Please design the landing skid for a 133 g camera quadcopter. One goes on each side, so we need 200,000 a year.

Take the plane of the socket mouths in the belly as datum. Each side has two vertical sockets, 66 mm apart fore and aft and 41.5 mm from the craft's centreline. A socket is 11 mm deep, 4.3 mm across at the mouth and 4.1 mm at its inner end, with a lead-in of 5 mm. It opens there onto a flat edge with 5 mm of free space beyond. The face round each mouth is 9.4 mm across.

The camera hangs 14.3 mm below the datum and must clear 50 mm grass. The two sides should touch the ground at least 105 mm apart. Expect drops from 1 m. The skid is fitted by hand without tools, and should pull out in a bad landing before it tears the socket.

The camera and the grass ask for at least 64.3 mm of height; I take 70 mm. Two legs and a runner form one piece of injection-moulded polypropylene, which can flex on landing and in the snap.

The legs splay from 41.5 to 59 mm off the centreline, so the pair stands 118 mm apart. Their oval section is 6 mm across the craft and 2.6 mm fore and aft. It grows to 8.8 x 4.4 mm over the top 14 mm, where bending is greatest, and still lies within the socket's face.

Each leg ends in a 4 mm peg split by a 1.6 mm slot. Barbs of 0.45 mm catch behind the socket's inner edge. Their backs slope, which takes up play and lets the skid go at an estimated 8 N, still to be tested. The slot faces sideways, the way the mould opens, so no side core is needed.

CAD program (build123d, mm):

```python
"""Skid. Heights count from the ground, so the brief's datum, the plane of the socket mouths, lies at z = 70; x counts from the craft's centreline."""

import math
from bisect import bisect
from build123d import *

SOCKET_X = 41.5
SOCKET_Y = 33
SOCKET_Z = 70
SOCKET_DEPTH = 11
SPLAY = [(0, 59), (25, 55.7), (43, 52.6), (51, 49.4), (60, 44.4), (SOCKET_Z, SOCKET_X)]  # (height, x of the leg)
FOOT_Y, FOOT_R = 43.5, 11
LEG_W, LEG_T, ROOT_W, ROOT_T, ROOT_L = 6, 2.6, 8.8, 4.4, 14
PRONG_D, PRONG_SLOT, PRONG_ROOT, BARB, BARB_BACK = 4, 1.6, 2.5, 0.45, 50


def tan(degrees):
    return math.tan(math.radians(degrees))


def fair(rows, level=True):
    """A fair curve through rows (x, y), as a function of x."""
    line = Edge.make_spline([Vector(*row) for row in rows], [(1, 0), (1, 0)] if level else None)
    xs, ys = zip(*[(p.X, p.Y) for p in line.positions([k / 400 for k in range(401)])])

    def value(x):
        k = min(max(bisect(xs, x), 1), len(xs) - 1)
        return ys[k - 1] + (ys[k] - ys[k - 1]) * (min(x, xs[-1]) - xs[k - 1]) / (xs[k] - xs[k - 1])
    return value


def oval(centre, across, up):
    """A closed oval section with the half axes across and up."""
    step = math.pi / 4
    points = [centre + up * math.cos(k * step) + across * math.sin(k * step) for k in range(9)]
    return Wire([Edge.make_spline(points, [across * step] * 2, parameters=list(range(9)), scale=False)])


def skid_peg():
    """A split peg on a solid root. Each barb is the peg's own circle, set outward, so it passes the socket once its prong has bent 0.4 (1.1 % strain; the tips stay 0.5 apart).
    The barb's sloping back takes up the play, and lets the skid go at a pull of about 8 N."""
    catch = SOCKET_DEPTH - 0.08
    rows = [(0, 0, PRONG_D + 0.16), (catch, 0, PRONG_D), (catch + BARB / tan(BARB_BACK), BARB, PRONG_D), (catch + 0.7, BARB, PRONG_D), (catch + 2.2, -0.35, PRONG_D)]  # height, set outward, diameter
    with BuildPart() as peg:
        for z, outward, d in rows:
            with BuildSketch(Plane((0, outward, z)).rotated((0, 0, -90))):
                Circle(d / 2)
        loft(ruled=True)
        split(bisect_by=Plane.XZ, keep=Keep.BOTTOM)
        mirror(about=Plane.XZ)
        with BuildSketch(Plane.YZ):
            with Locations((0, PRONG_ROOT + SOCKET_DEPTH)):
                SlotOverall(2 * SOCKET_DEPTH, PRONG_SLOT, rotation=90)
        extrude(amount=PRONG_D, both=True, mode=Mode.SUBTRACT)
    return peg.part


splay = fair(SPLAY, level=False)
knee = SOCKET_Z - ROOT_L
with BuildLine() as side_view:
    half = [(0, SOCKET_Y, SOCKET_Z), (0, SOCKET_Y, knee), (0, FOOT_Y, LEG_T / 2)]
    FilletPolyline(*[(x, -y, z) for x, y, z in half], *half[::-1], radius=FOOT_R)
path, count, sections = side_view.wire(), 64, []
for share in (k / count for k in range(count + 1)):
    p, flare = path @ share, max(((path @ share).Z - knee) / ROOT_L, 0) ** 2
    width, thick = LEG_W + (ROOT_W - LEG_W) * flare, LEG_T + (ROOT_T - LEG_T) * flare
    sections.append(oval(p + Vector(splay(p.Z), 0), Vector(1, 0, 0).cross(path % share) * thick / 2, Vector(width / 2, 0)))
peg = skid_peg()
with BuildPart() as skid:
    add(Solid.make_loft(sections))
    with Locations(*[(SOCKET_X, y, SOCKET_Z) for y in (-SOCKET_Y, SOCKET_Y)]):
        add(peg)

result = skid.part
```
